Our small drone stands on its four motors, and each needs a foot that also protects the wires at its end. That makes 800,000 a year.

Take the motor's axis at table level as datum, z up. The steel can is 7 mm across and its flat end is at z 2.7. It sticks out of a plastic pod whose lower edge is at z 5.5 and 8.9 mm across. Two leads, each 0.7 mm thick, leave the can's end face about 1.1 mm from the axis. They must turn outward toward +x, pass under the can's rim and go up into a slit in the pod, 1.8 mm wide, without being squeezed.

When a hand presses on the drone, each foot carries 7.5 N. It also meets hard landings on bare floors, which it must not scratch, and must not drop off in flight.

The foot has to be soft against the floor yet keep the load off the leads. I make it a cap of natural rubber, moulded, 8.8 mm across and 5.5 mm high, so that it meets the pod's edge nearly flush. Its 7.05 mm bore slips over the can and leaves room for glue.

The can rests on a ledge about 0.45 mm wide. Less the gap for the leads, that is about 8.5 mm², so 7.5 N presses with 0.9 MPa, which rubber bears. Inside the ledge a hollow 1.8 mm deep lets the leads turn outward without touching the floor of the cap, which is 0.9 mm thick.

A notch at +x, 1.8 mm wide, runs from the rim to 1.3 mm below the can, so the 0.7 mm leads pass under the steel edge with room to spare. The lower outer edge is rounded to 2.4 mm, to slide over a carpet or a joint in the floor.

The model, in build123d:

```python
"""Foot."""

import functools
import math
from build123d import *

CHANNEL_W = 1.6
POD_TOP_Z = 19.5
POD_FOOT_Z = 5.5
POD_ROOF = 0.8
MOTOR_L = 16
MOTOR_TOP_Z = POD_TOP_Z - POD_ROOF
MOTOR_BASE_Z = MOTOR_TOP_Z - MOTOR_L
FOOT_D, FOOT_BORE, FOOT_EDGE, FOOT_FLOOR = 8.8, 7.05, 2.4, 0.9  # bore and floor
FOOT_NOTCH_Z = MOTOR_BASE_Z - 1.3           # the leads leave the motor's end face and pass under its rim
RIB_DRAFT = 0.7
LEAD_IN = 0.3
PILOT_D = 1.1
LOW = (Align.CENTER, Align.CENTER, Align.MIN)


def slope(degrees):
    return math.tan(math.radians(degrees))


def post(at, root_z, tip_z, d, mode=Mode.ADD):
    """A round boss or cored hole, d across at its tip and drafted toward its root."""
    with Locations(Plane((*at, root_z), z_dir=(0, 0, math.copysign(1, tip_z - root_z)))):
        Cone(d / 2 + abs(tip_z - root_z) * slope(RIB_DRAFT), d / 2, abs(tip_z - root_z), align=LOW, mode=mode)


def pilot(at, mouth_z, end_z, d=PILOT_D, draft=0.0):
    """A pin hole, d across behind the lead-in at its mouth."""
    depth = abs(end_z - mouth_z)
    with BuildSketch(Plane((*at, mouth_z), x_dir=(1, 0, 0), z_dir=(0, -math.copysign(1, end_z - mouth_z), 0))) as hole:
        Polygon((0, 0), (d / 2 + LEAD_IN / 2, 0), (d / 2, LEAD_IN), (d / 2 - depth * slope(draft), depth), (0, depth), align=None)
    revolve(hole.sketch, Axis((*at, 0), (0, 0, 1)), mode=Mode.SUBTRACT)


def rib(xs, ys, root_z, tip_z, mode=Mode.ADD):
    """A rib between xs and ys at its tip, drafted toward its root."""
    with BuildSketch(Plane.XY.offset(tip_z)) as tip:
        with Locations((sum(xs) / 2, sum(ys) / 2)):
            Rectangle(abs(xs[1] - xs[0]), abs(ys[1] - ys[0]))
    with BuildSketch(Plane.XY.offset(root_z)) as root:
        grow = 2 * abs(tip_z - root_z) * slope(RIB_DRAFT)
        with Locations((sum(xs) / 2, sum(ys) / 2)):
            Rectangle(abs(xs[1] - xs[0]) + grow, abs(ys[1] - ys[0]) + grow)
    loft([root.sketch, tip.sketch], ruled=True, mode=mode)


def about(middle, size):
    return middle - size / 2, middle + size / 2


def foot_notch(mode=Mode.ADD):
    rib((2, FOOT_D), about(0, CHANNEL_W + 0.2), POD_FOOT_Z, FOOT_NOTCH_Z, mode)


@functools.cache
def make_foot():
    """A rubber cap on the motor's base, notched at +x for the leads."""
    with BuildPart() as foot:
        Cone(FOOT_D / 2 - 0.1, FOOT_D / 2, POD_FOOT_Z, align=LOW)
        fillet(foot.edges().filter_by(GeomType.CIRCLE).sort_by(Axis.Z)[0], FOOT_EDGE)
        pilot((0, 0), POD_FOOT_Z, MOTOR_BASE_Z, FOOT_BORE)  # glued on a 7 mm motor can
        post((0, 0), MOTOR_BASE_Z, FOOT_FLOOR, FOOT_BORE - 1, Mode.SUBTRACT)
        fillet(foot.edges().filter_by_position(Axis.Z, FOOT_FLOOR - 0.01, FOOT_FLOOR + 0.01).filter_by(GeomType.CIRCLE), FOOT_EDGE / 2)
        foot_notch(Mode.SUBTRACT)
    return foot.part


result = make_foot()
```
